- Carries the inner ring magnet of a magnetic coupling in an underwater thruster, inside a sealed dry space.
- Motor shaft: 4 mm diameter, ending 22 mm from the motor's face. A flat, 1.5 mm from the axis, covers its last 9 mm.
- Magnet: bore 10, outside 18, length 10 mm, eight radial poles. It must sit 19 to 29 mm from the motor's face, level with the outer magnet. Its field needs a return path inside the bore.
- Around it stands a fixed cup of 19 mm bore, closed 34 mm from the motor's face.
- Two screw heads on the motor side reach 4.7 mm from its face.
- Speed 5,500 rpm. Torque 0.1 N m in work; the coupling slips at 0.35 N m.
- Seven per vehicle, 280 a year.

The return path rules out aluminium and 316. Ferritic 430 stainless is magnetic and resists rust if damp gets in.

The hub is 16 mm long. A 14 mm base, 6 mm long, ends in a shoulder that sets the magnet 19 mm from the motor. Beyond it a 9.95 mm seat fills the magnet's bore, which puts 3 mm of steel round the shaft. The magnet is glued on. At the slip torque the glue sees 0.35/(2π · 0.005² · 0.0095), about 0.23 MPa.

Only 0.5 mm separates the spinning magnet from the cup. Seat and reamed 4 mm bore are therefore turned in one chucking, so that they run true to each other. An M3 set screw, 3 mm from the motor end, presses on the shaft's flat. The base gives it 5 mm of thread, which the thinner seat could not.

The model, in OpenSCAD:

```openscad
// Magnet hub. z = 0 is its motor end, which stands 13 mm (HUB_Z) from the motor's face; +z points away from the motor.

$fn = 96;
eps = 0.2;

MOTOR_SHAFT = 4;
HUB_Z = 13;
HUB_SCREW = 3;
MAGNET_Z = 19;
MAGNET_L = 10;
HUB_SEAT = MAGNET_Z - HUB_Z;
HUB_L = HUB_SEAT + MAGNET_L;
HUB_D = 14;
MAGNET_SEAT_D = 9.95;
SCREW_D = 3;  // M3

// The half section of the turned piece, without its bore.
module half_section() {
    polygon([
        [0, 0],
        [13.4 / 2, 0],
        [HUB_D / 2, 0.3],
        [HUB_D / 2, HUB_SEAT],
        [MAGNET_SEAT_D / 2, HUB_SEAT],
        [MAGNET_SEAT_D / 2, HUB_L - 0.5],
        [9 / 2, HUB_L],
        [0, HUB_L]
    ]);
}

module magnet_hub() {
    difference() {
        rotate_extrude() half_section();

        // motor shaft
        translate([0, 0, -eps])
            cylinder(d = MOTOR_SHAFT, h = HUB_L + 2 * eps);

        // set screw, from the rim into the bore
        translate([0, 0, HUB_SCREW])
            rotate([0, 90, 0])
                cylinder(d = SCREW_D, h = HUB_D / 2 + eps);
    }
}

magnet_hub();
```
